A robot's wiring passes through the hollow shaft of the forearm's drive. That shaft spins at up to 3,550 rpm while the wiring stays with the forearm. A liner must keep the two apart.

Positions are along the shaft, from the front face of the forearm's end wall:

- the wall has a 17 mm H7 bore, from 0 to 6 mm, and two M2.5 threads on a 24 mm circle in its front face;
- other screw heads leave a 34 mm circle free on that face;
- the spinning bore, 19 mm wide, runs from 7 to 71.5 mm, and turning screw heads end at 74.5 mm;
- a rubber sleeve, 14 mm outside and 10 mm long, grips the wiring inside the liner near the wall;
- connectors 8 mm across are drawn through one by one, and the wiring twists by ±270° beyond the far end.

The drive is greased for life, and the room is dry. 300 a year.

Only 19 mm of bore is there for both air and wall. The tube is 16.9 mm outside, which leaves 1.05 mm all round to the spinning shaft, and 14 mm inside for the rubber sleeve. That makes the wall 1.45 mm.

Acetal is stiff enough for this over 87 mm, and it slides if the shaft should ever touch it. The tube is turned from bar, since it is round throughout.

It is 87 mm long, so it ends 12.5 mm beyond the turning screw heads and the twisting wires can't reach them. Both mouths are eased: a cone opens the front one from 14 to 17 mm, and a small chamfer breaks the far one.

A flange 32 mm wide and 2 mm thick bears on the wall, inside the free 34 mm circle, and two screws hold it. The 17 mm bore behind it keeps the tube in line.

The part in FreeCAD (millimetres):

```python
"""J4 cable tube."""

import math
import FreeCAD as App
import Part
from FreeCAD import Vector

UP = Vector(0, 0, 1)


def circle_of(centre, pcd, count, start=0):
    """Points on a bolt circle."""
    angles = [math.radians(start + 360 * k / count) for k in range(count)]
    return [centre + Vector(pcd / 2 * math.cos(t), pcd / 2 * math.sin(t), 0) for t in angles]


def turned(profile, sweep=360):
    """A solid of revolution about the Z axis, from (diameter, height) corners."""
    points = [Vector(d / 2, 0, h) for d, h in profile]
    return Part.Face(Part.makePolygon(points + points[:1])).revolve(Vector(0, 0, 0), UP, sweep)


CLEAR = {2: 2.4, 2.5: 2.9, 3: 3.4, 4: 4.5, 5: 5.5, 6: 6.6, 8: 9, 10: 11}

J4_TUBE_D, J4_TUBE_BORE, J4_TUBE_L, J4_TUBE_PCD, TUBE_FLANGE_T = 17, 14, 87, 24, 2
J4_TUBE = [
    (17, -TUBE_FLANGE_T),
    (32, -TUBE_FLANGE_T),
    (32, 0),
    (J4_TUBE_D - 0.1, 0),
    (J4_TUBE_D - 0.1, J4_TUBE_L - 0.5),
    (J4_TUBE_D - 0.6, J4_TUBE_L),
    (J4_TUBE_BORE + 1.2, J4_TUBE_L),  # eased mouth
    (J4_TUBE_BORE, J4_TUBE_L - 0.6),
    (J4_TUBE_BORE, 1),
]

tube = turned(J4_TUBE)
screws = [
    Part.makeCylinder(CLEAR[2.5] / 2, TUBE_FLANGE_T, p)
    for p in circle_of(Vector(0, 0, -TUBE_FLANGE_T), J4_TUBE_PCD, 2)
]

result = tube.cut(screws)
Part.show(result)
```
